We need the piece that closes the front of a small tracked crane's chassis and gives the driver somewhere to hook two lashing straps.

Take the chassis centre line and the ground as datums. The two side plates have their inner faces 190 mm either side of centre, and their lower edges 105 mm above ground. The deck's underside is at 365 mm. The piece is welded to all three.

Strap hooks need openings of about 50 mm, centred 120 mm either side of centre and 210 mm up. In transport the 1,150 kg machine can surge at 0.8 g. Shared by two straps, that is 4.5 kN forward at each opening. Hands and webbing touch the edges. Expect mud and rain. 120 a year.

Two straps pull forward on a panel held at its sides and top. A flat plate does that, laser-cut from S355, welded into the chassis and painted with it.

It is 380 mm wide, to fit between the sides, and 215 mm high, from the deck down to 150 mm above ground. The two 50 mm holes leave 35 mm of plate below them and 45 mm beside them.

Thickness follows from bending. Taken as a beam between the sides, each 4.5 kN pull acts 70 mm from its end: 315 N m. Through a hole, 165 mm of height remains. At 8 mm thick, and with 2% lost to the rounded edges, that gives about 180 MPa, half of the steel's yield, before counting help from the deck weld.

The edges at the sides and the top get a 0.3 mm chamfer, filed by hand, so that they do not cut fingers before they are welded in. On the holes and the lower edge that would spare fingers too, but to webbing drawn tight it is still a sharp edge: it needs a radius no smaller than its own thickness, about 3 mm. So the edges of the holes and the lower edge have a 3 mm radius on both faces, cut with a hand router.

The part in CadQuery (millimetres):

```python
"""Front plate, drawn lying flat: x runs across from the chassis centre line, y is the height above ground, and z runs through the thickness to the rear."""

import cadquery as cq

DECK_Z, DECK_T = 380, 15
TUB_X, TUB_T, TUB_Z = 190, 8, 105
EDGE_BREAK = 0.3  # at 45 degrees, on cut edges that a hand meets: routed on large plates, tumbled on small pieces, and drawn where it is filed by hand
STRAP_R = 3  # on edges that tight webbing meets, no smaller than its thickness; cut with a hand router


part = (
    cq.Workplane("XY")
    .moveTo(-TUB_X, TUB_Z + 45)
    .rect(2 * TUB_X, DECK_Z - DECK_T - (TUB_Z + 45), centered=False)
    .pushPoints([(-120, 210), (120, 210)])
    .circle(50 / 2)  # lashing eyes
    .extrude(TUB_T)
)
part = part.edges("%CIRCLE or (|X and <Y)").fillet(STRAP_R)
part = part.edges("|Y or (|X and >Y)").chamfer(EDGE_BREAK)

result = part
```
